- Lower half of a toy robot's forearm, which houses a dart launcher.
- Datum: barrel axis at the muzzle's face; distances run back toward the elbow.
- Upper half: meets on the axis, with screw bosses for 2.3 mm tapping screws at 19 (9.2 either side) and at 44.8 in the middle. Each boss ends in a 3.9 mm spigot that reaches 0.8 below the axis. Heads go in from below.
- Muzzle: 24 mm, with side ears 8.4 wide, reaching 13.4 off the axis, from 9.6 to 11.2.
- Plunger: 8.2 mm, sliding between 9 and 31. Its spring pushes back with 5.8 N at 32.6.
- Dart's tail: 3.4 mm.
- Release plate: 8.8 × 2.6 mm at 35.5, on a small spring, pressed down to 13 below the axis.
- Upper arm: hexagon neck, 12 mm across flats, 1.9 long, with a 17 mm flange inside; the forearm ends at 52.9.
- Pull on the muzzle: 90 N. 100,000 a year.

Everything inside lies on the barrel axis, so parting the forearm there lets the mechanism drop in and needs no side cores. The half is an ABS moulding, drawn downward.

Ribs form pockets round the muzzle's ears. Outside the 24.2 mm opening the two ears bear on about 25 mm² over both halves, so 90 N gives 3.6 MPa.

Two rails, cut to an 8.5 mm bore, guide the plunger with 0.15 mm clearance and touch it only along narrow lines. A 1.3 mm wall at 32.7 takes the spring's 5.8 N and lets the dart's tail through a 3.8 mm hole. Behind it a slot guides the release plate, with a floor 13 mm below the axis that ends its stroke.

The end wall has half a hexagon seat that stops the arm from turning. Three 7.2 mm tubes take the screws, with heads sunk out of reach. Pipes, fins and studs on the outside are styling.

The model, in CadQuery:

```python
"""Launcher bottom."""

import math
import cadquery as cq

WALL = 1.5
RIB = 1.3
RIB_DRAFT = 0.6
FAR = 45  # beyond every wall
CLEAR_D = 2.6
SINK_D = 4.8
TUBE_D = 7.2
SPIGOT_D = 3.9
SPIGOT_H = 0.8
SCREW_SEAT = 2.4
HAND_REACH = 68.5
ARM_LEG = 15.5
KEY_AF = 12  # hexagon neck of the upper arm
FOREARM_END = HAND_REACH - ARM_LEG - 0.1
LAUNCHER = [(8, 14.5, 4.5, 5.6, 13.2), (11, 15.4, 5.4, 6.6, 14.4), (25.6, 15.8, 5.6, 5.8, 14.3), (26.2, 16.4, 6.2, 6.4, 14.9),
            (44, 17, 6.8, 10, 15), (50.4, 16.2, 6.4, 10, 14.6), (FOREARM_END, 14, 5.4, 8.4, 12.8)]
LAUNCHER_ROOM = [(9.5, 13.6, 4.2, 5.4, 12.4), (11.5, 14.2, 4.9, 6.1, 13.2), (26, 14.6, 5.2, 5.4, 13.1),
                 (44, 15.8, 6.3, 9.4, 13.8), (49.8, 15, 5.9, 9.4, 13.4), (FOREARM_END - WALL, 13.4, 5, 8, 11.9)]
LAUNCHER_FINS = [(9.6, 10.5, 19.5, 12.9), (12.6, 10, 19.5, 10)]  # x, from y, to y, top
LAUNCHER_STUDS = [(38.6, 41.6), (43.4, 46.4)]  # on each flank: from y, to y
LAUNCHER_STUD = (17.6, 4)  # x, height
PIPE_X = 15.8
PIPE = [(0, 9.6), (2.8, 9.8, 1.2), (2.8, 16), (2.1, 16.6), (2.1, 23.6), (2.9, 24),
        (2.9, 27), (2.5, 27.4), (3, 27.8), (3, 33, 1.5), (0, 35.5)]
LAUNCHER_SCREWS = [(9.2, 19), (-9.2, 19), (0, 44.8)]
MUZZLE_D = 24
MUZZLE_L = 11.2
MUZZLE_EAR = (13.4, 8.4, 1.6)  # reach, width, thickness
PLUNGER_D = 8.2
PLUNGER_RAIL_X = 1.9
CATCH_Y = 35.5
CATCH_T = 2.6
CATCH_HALF = 4.4
CATCH_TRAVEL = 1.5
CATCH_FOOT = -11.5
DART_TAIL_D = 3.4
SPRING_SEAT_Y = CATCH_Y - CATCH_T / 2 - 0.2 - RIB
CATCH_FLOOR = CATCH_FOOT - CATCH_TRAVEL


def tan(angle):
    return math.tan(math.radians(angle))


def oblong(u0, u1, v0, v1, radius=0):
    return [(u0, v0, radius), (u1, v0, radius), (u1, v1, radius), (u0, v1, radius)]


def outline(points, height=0, inset=0):
    """A closed wire through corners, each with its radius, drawn in by inset."""
    turn = math.copysign(1, sum(a[0] * b[1] - a[1] * b[0] for a, b in zip(points, points[1:] + points[:1])))
    corners = []
    for before, here, after in zip(points[-1:] + points[:-1], points, points[1:] + points[:1]):
        p = complex(*here[:2])
        a, b = ((complex(*q[:2]) - p) / abs(complex(*q[:2]) - p) for q in (before, after))
        convex = math.copysign(1, turn * (b.conjugate() * a).imag)
        half = math.acos(max(-1, min(1, (a.conjugate() * b).real))) / 2
        middle = (a + b) / abs(a + b)
        p += middle * convex * inset / math.sin(half)
        if len(here) > 2 and here[2]:
            r = max(here[2] - convex * inset, 0.1)
            corner = [p + a * r / math.tan(half), p + middle * r * (1 / math.sin(half) - 1), p + b * r / math.tan(half)]
        else:
            corner = [p]
        corners.append([cq.Vector(q.real, q.imag, height) for q in corner])
    edges = []
    for corner, following in zip(corners, corners[1:] + corners[:1]):
        if len(corner) > 1:
            edges.append(cq.Edge.makeThreePointArc(*corner))
        edges.append(cq.Edge.makeLine(corner[-1], following[0]))
    return cq.Wire.assembleEdges(edges)


def pad(points, start, end, draft=1, edge=0):
    """An outline raised from start to end. It narrows by the draft, and may end in a chamfered edge."""
    narrow = tan(draft) * (abs(end - start) - edge)
    levels = [(start, 0), (end - math.copysign(edge, end - start), narrow)]
    if edge:
        levels.append((end, narrow + edge))
    return cq.Workplane(obj=cq.Solid.makeLoft([outline(points, h, i) for h, i in levels], True))


def rod(diameter, start, end):
    """A cylinder along y."""
    return cq.Workplane("XZ", origin=(0, start, 0)).circle(diameter / 2).extrude(start - end)


def rib(points, start=2):
    """A rib that grows from the half shell's wall; start is the height of its free edge."""
    return pad(points, start, -FAR, -RIB_DRAFT)


def screw_post(at):
    """The tube that a screw's head sinks into."""
    length = FAR + 2
    return cq.Workplane(obj=cq.Solid.makeCone(TUBE_D / 2, TUBE_D / 2 + tan(RIB_DRAFT) * length, length,
                                              cq.Vector(*at, 2), cq.Vector(0, 0, -1)))


def counterbore(at):
    """A socket for the spigot, the screw's clearance and the well for its head."""
    levels = [(0, 3), (SPIGOT_D / 2 + 0.15, 3), (SPIGOT_D / 2 + 0.05, -SPIGOT_H - 0.1), (CLEAR_D / 2, -SPIGOT_H - 0.1), (CLEAR_D / 2, -SCREW_SEAT),
              (SINK_D / 2, -SCREW_SEAT), (SINK_D / 2 + tan(RIB_DRAFT) * FAR, -FAR), (0, -FAR)]
    return cq.Workplane("XZ").polyline(levels).close().revolve(360, (0, 0), (0, 1)).translate((*at, 0))


def key_hole(start, end):
    """The seat of a hexagon neck, with its flats across the seam."""
    flat, corner = KEY_AF / 2 + 0.05, (KEY_AF + 0.1) / math.sqrt(3)
    half = [(flat + 0.1, 0), (flat, corner / 2), (0, corner), (-flat, corner / 2)]
    return cq.Workplane("XZ", origin=(0, start, 0)).polyline(half + [(-u, -v) for u, v in half]).close().extrude(start - end)


def faceted(rows, past=0):
    """Half an eight-sided body, lofted along y."""
    first, last = rows[0][0], rows[-1][0]
    wires = []
    for k, (y, half, flank, flat, top) in enumerate(rows):
        points = [(half, past), (half - 0.25, -flank), (flat, -top), (-flat, -top), (-half + 0.25, -flank), (-half, past)]
        tilt = 0 if past else tan(1) * (1 - 2 * (y - first) / (last - first))
        wire = cq.Wire.makePolygon([cq.Vector(x, y + tilt * abs(z), z) for x, z in points], close=True)
        if past:
            wire = wire.rotate(cq.Vector(0, y, 0), cq.Vector(1, y, 0), 1 - 2 * k / (len(rows) - 1))
        wires.append(wire)
    return cq.Workplane(obj=cq.Solid.makeLoft(wires, True))


def launcher_ribs():
    """Pockets for the muzzle's ears, rails for the plunger and the guide of the release."""
    reach, width, thick = MUZZLE_EAR
    rear, guide = CATCH_Y + CATCH_T / 2 + 0.2, CATCH_HALF + 0.2
    pocket = pad(oblong(-reach - 0.1, reach + 0.1, MUZZLE_L - thick - 0.05, MUZZLE_L + 0.05), -width / 2 - 0.05, 3, -1)
    ribs = [rib(oblong(s * (MUZZLE_D / 2 - 1), s * (reach + 4), LAUNCHER[0][0], MUZZLE_L + RIB)).cut(pocket) for s in (1, -1)]
    bore = rod(PLUNGER_D + 0.3, 0, SPRING_SEAT_Y + 0.1)
    ribs += [rib(oblong(s * PLUNGER_RAIL_X, s * (PLUNGER_RAIL_X + RIB), MUZZLE_L + 0.8, SPRING_SEAT_Y + 0.5), -1).cut(bore) for s in (1, -1)]
    housing = rib(oblong(-guide - RIB, guide + RIB, SPRING_SEAT_Y, rear + RIB))
    slot = pad(oblong(-guide, guide, SPRING_SEAT_Y + RIB + 0.1, rear - 0.1), CATCH_FLOOR, 3, -RIB_DRAFT)
    tail_hole = rod(DART_TAIL_D + 0.4, 0, FOREARM_END)
    return ribs + [housing.cut(slot).cut(tail_hole)] + [screw_post(at) for at in LAUNCHER_SCREWS]


room = faceted(LAUNCHER_ROOM, 1)
for part in launcher_ribs():
    room = room.cut(part)

shell = faceted(LAUNCHER)
pipe = cq.Workplane("XY").add(outline(PIPE)).toPending().revolve(180, (0, 0), (0, 1))
for s in (1, -1):
    shell = shell.union(pipe.translate((s * PIPE_X, 0, 0)))
    for x, y0, y1, z in LAUNCHER_FINS:
        shell = shell.union(pad(oblong(s * (x - 0.8), s * (x + 0.8), y0, y1, 0.5), -4, -z, 2, edge=0.4))
    for along in LAUNCHER_STUDS:
        shell = shell.union(pad(oblong(s * (LAUNCHER_STUD[0] - 2), s * LAUNCHER_STUD[0], *along), 0, -LAUNCHER_STUD[1], 2, edge=0.3))

shell = (
    shell.cut(room)
    .cut(rod(MUZZLE_D + 0.2, LAUNCHER[0][0] - 2, MUZZLE_L + 0.1))
    .cut(key_hole(FOREARM_END - 3, FOREARM_END + 3))
)
for at in LAUNCHER_SCREWS:
    shell = shell.cut(counterbore(at))

result = shell
```
